Please design the stop that ends the ankle's swing on a leg frame. One sits ahead of the shank and one behind it, on both feet, so 40 a year; a single shape should do for all.

Datum is the shank's upper axle, with x along the shoe rail and y up.

- The rail is a 20 mm slotted bar centred on y = 20. It can be drilled across.
- The shank is a 20 mm wide bar that turns about the datum. A second axle joins it to the lower deck 90 mm further down.
- The shank's near face lies 3.1 mm outside the rail's outer face.
- The shank must stop at 23° from square, under 100 N m.

A high contact force would go straight into the axles, so keep it low. Indoor use.

The force falls as the contact moves down the shank, so the stop hangs from the rail and touches between the two axles. Its 23° facet lies 48 to 77 mm from the upper axle. At a mean of 63 mm, 100 N m becomes 1.6 kN.

It is a flat shape, laser-cut from 10 mm 6061-T6 and tumbled. On the rail's outer face it overlaps the shank by 6.9 mm. Being flat, it turns over to serve front or rear.

The arm is 8 mm wide at its tip and 36 mm at the root. There the force acts about 45 mm away: 71,000 N mm / 2,160 mm³ = 33 MPa.

Two M6 bolts pass through the rail at x = 38 and 78. The holes are drilled to 6.1 mm, so the bolts also work as pins. The corners are R2.

The model, in CadQuery:

```python
"""Ankle stop. Hangs from the shoe rail and meets the shank between its two axles, on a lever of 63, which spares the axles.
The upper axle is z, x runs along the rail and y is up."""

from math import cos, radians, sin, tan
import cadquery as cq

BAR = 20
HALF = BAR / 2
M6_FIT = 6.1
STOP_T, STOP_R = 10, 2
ANKLE_ROCK, ANKLE_STOP_REACH = 23, 77  # the facet ends this far down the shank from the upper axle
ANKLE_STOP_AT, ANKLE_STOP_HEAD, ANKLE_STOP_ROOT, ANKLE_STOP_TIP, ANKLE_STOP_BOLTS = 28, 18, 36, 8, (38, 78)


def facet(distance, swing, side=HALF):
    """For a stop's end at that distance from a pivot: where the facet starts beside its middle line, and how far it falls back at its side."""
    land = (distance * cos(radians(swing)) - HALF) / sin(radians(swing))
    return land, (side - land) * tan(radians(swing))


rock = radians(ANKLE_ROCK)
tip = (ANKLE_STOP_REACH * sin(rock) + HALF * cos(rock), HALF * sin(rock) - ANKLE_STOP_REACH * cos(rock))
heel = (ANKLE_STOP_AT, -facet(ANKLE_STOP_AT, ANKLE_ROCK)[0])
far, under, top = ANKLE_STOP_BOLTS[1] + ANKLE_STOP_HEAD / 2, BAR - ANKLE_STOP_HEAD / 2, BAR + ANKLE_STOP_HEAD / 2
stop = (
    cq.Workplane("XY")
    .polyline([heel, tip, (tip[0] + ANKLE_STOP_TIP, tip[1]), (ANKLE_STOP_AT + ANKLE_STOP_ROOT, 0), (far, under), (far, top), (ANKLE_STOP_AT, top)])
    .close()
    .extrude(STOP_T)
    .edges("|Z")
    .fillet(STOP_R)
    .faces(">Z")
    .workplane(origin=(0, 0, 0))
    .pushPoints([(at, BAR) for at in ANKLE_STOP_BOLTS])
    .hole(M6_FIT)
)

result = stop
```
